- One undriven rail wheel turns with this shaft, between two bearings.
- Datum: the middle between the bearings; outward is positive.
- The wheel's hub is bored 80 mm, from -50 to +60, with a keyway for a 22 × 14 × 90 key. It is pressed on from the outer end.
- Bearings: bore 70, width 31, centres at -170 and +170. Each is held by an M70 × 2 slotted nut, 12 wide, with a tab washer 1.5 thick whose inner tab is 8 wide.
- A loose spacer, bored 70.1, fills the room between hub and outer bearing.
- On the inner side a seal lip for 80 mm runs between -135 and -125.
- The wheel load is 31 kN at +7.5, and the shaft bends once a turn at 24 rpm.
- Yearly need: 240.

Rotating bending governs. The outer bearing takes 31 × 177.5 / 340 = 16.2 kN. At +59, where the wheel seat steps down to 70 mm, the moment is 16.2 × 111 = 1.8 kN m and the stress 53 MPa. I turn the shaft from quenched and tempered 42CrMo4 bar and grind its seats.

A 95 mm collar, 15 wide, stops the hub at -50. Everything outward of it is smaller, so wheel, spacer and bearing go on from that end. The wheel seat ends 1 mm short of the hub's face, so the spacer clamps the hub and not the shaft.

The shoulders beside the wheel have ground root radii: 0.8 at the hub, 1.6 behind the collar and at the spacer. Inward of the collar the shaft stays at 80 and serves as the seal's running surface.

Slots 8.2 wide and 4 deep in both threads take the washers' tabs. The shaft is 404 long.

CAD program (FreeCAD, mm):

```python
"""Idle shaft."""

import FreeCAD as App
import Part
from FreeCAD import Vector

GIRDER_X = 730
TREAD_W = 80
GAUGE_FACE = 1420 / 2 - GIRDER_X
WHEEL_FRONT = GAUGE_FACE + TREAD_W
HUB_BACK = -50
WHEEL_BORE = 80
WHEEL_KEY = (22, 14, 90, 9, 5.4)
BEARING_BORE = 70
BEARING_W = 31
BEARING_AT = 170
JOURNAL_D, WHEEL_SEAT_D = BEARING_BORE + 0.02, WHEEL_BORE + 0.07  # m6 and s6
SHOULDER = BEARING_AT - BEARING_W / 2
COLLAR_D, COLLAR_W, SEAL_LAND_D = 95, 15, 80
SHAFT_ROOT_R, HUB_ROOT_R = 1.6, 0.8  # ground into the shoulders that bend as the wheel turns; the chamfers of spacer and hub clear them
NUT_THREAD = 70
LOCK_TAB_W = 8
LOCK_TAB_IN = 3.5
TAB_SLOT, TAB_SLOT_AT = (LOCK_TAB_W + 0.2, 8, 26, LOCK_TAB_IN + 0.5, 0), 194  # given like a key; it runs out at the thread's end
RELIEF_D, RELIEF_W, SHAFT_END = 67, 4, 202
THREAD_FROM = BEARING_AT + BEARING_W / 2 - 1 + RELIEF_W  # the journal ends 1 inside the ring's face, and the relief lies under washer and nut
LEAD_IN = 1


def turned(profile):
    """A half section of (radius, z) corners, revolved about z."""
    points = [Vector(r, 0, z) for r, z in profile]
    face = Part.Face(Part.makePolygon(points + points[:1]))
    return face.revolve(Vector(0, 0, 0), Vector(0, 0, 1), 360)


WHEEL_SEAT_END = WHEEL_FRONT - 1  # short of the hub's face, so that the spacer clamps the hub
WHEEL_KEY_AT = (HUB_BACK + WHEEL_FRONT) / 2


def stepped_shaft(steps):
    """Half section of a shaft from (diameter, from, to) steps along z; each step has a lead-in where it rises."""
    corners = [(0, steps[0][1])]
    for k, (d, low, high) in enumerate(steps):
        before, after = steps[k - 1][0] if k else 0, steps[k + 1][0] if k + 1 < len(steps) else 0
        corners += [(d / 2 - LEAD_IN, low), (d / 2, low + LEAD_IN)] if d > before else [(d / 2, low)]
        corners += [(d / 2, high - LEAD_IN), (d / 2 - LEAD_IN, high)] if d > after else [(d / 2, high)]
    return corners + [(0, steps[-1][2])]


def slot(width, height, length, x, z):
    """A round-ended slot along z, centred on z, from x outwards by its height."""
    r = width / 2
    low, high = z - length / 2 + r, z + length / 2 - r
    wire = Part.Wire([
        Part.LineSegment(Vector(x, r, low), Vector(x, r, high)).toShape(),
        Part.Arc(Vector(x, r, high), Vector(x, 0, high + r), Vector(x, -r, high)).toShape(),
        Part.LineSegment(Vector(x, -r, high), Vector(x, -r, low)).toShape(),
        Part.Arc(Vector(x, -r, low), Vector(x, 0, low - r), Vector(x, r, low)).toShape()])
    return Part.Face(wire).extrude(Vector(height, 0, 0))


IDLE_SHAFT_STEPS = [
    (NUT_THREAD, -SHAFT_END, -THREAD_FROM), (RELIEF_D, -THREAD_FROM, RELIEF_W - THREAD_FROM), (JOURNAL_D, RELIEF_W - THREAD_FROM, -SHOULDER),
    (SEAL_LAND_D, -SHOULDER, HUB_BACK - COLLAR_W), (COLLAR_D, HUB_BACK - COLLAR_W, HUB_BACK), (WHEEL_SEAT_D, HUB_BACK, WHEEL_SEAT_END),
    (JOURNAL_D, WHEEL_SEAT_END, THREAD_FROM - RELIEF_W), (RELIEF_D, THREAD_FROM - RELIEF_W, THREAD_FROM), (NUT_THREAD, THREAD_FROM, SHAFT_END)]
SHAFT_ROOTS = {HUB_BACK - COLLAR_W: (SEAL_LAND_D, SHAFT_ROOT_R), HUB_BACK: (WHEEL_SEAT_D, HUB_ROOT_R), WHEEL_SEAT_END: (JOURNAL_D, SHAFT_ROOT_R)}
IDLE_KEYWAYS = [(WHEEL_KEY, WHEEL_BORE, WHEEL_KEY_AT), *[(TAB_SLOT, NUT_THREAD, s * TAB_SLOT_AT) for s in (-1, 1)]]

shaft = turned(stepped_shaft(IDLE_SHAFT_STEPS))
for z, (d, radius) in SHAFT_ROOTS.items():
    root = [e for e in shaft.Edges if isinstance(e.Curve, Part.Circle)
            and abs(e.Curve.Center.z - z) < 0.01 and abs(e.Curve.Radius - d / 2) < 0.01]
    shaft = shaft.makeFillet(radius, root)
for (width, height, length, deep, _), d, z in IDLE_KEYWAYS:
    shaft = shaft.cut(slot(width, height, length, d / 2 - deep, z))

result = shaft
Part.show(result)
```
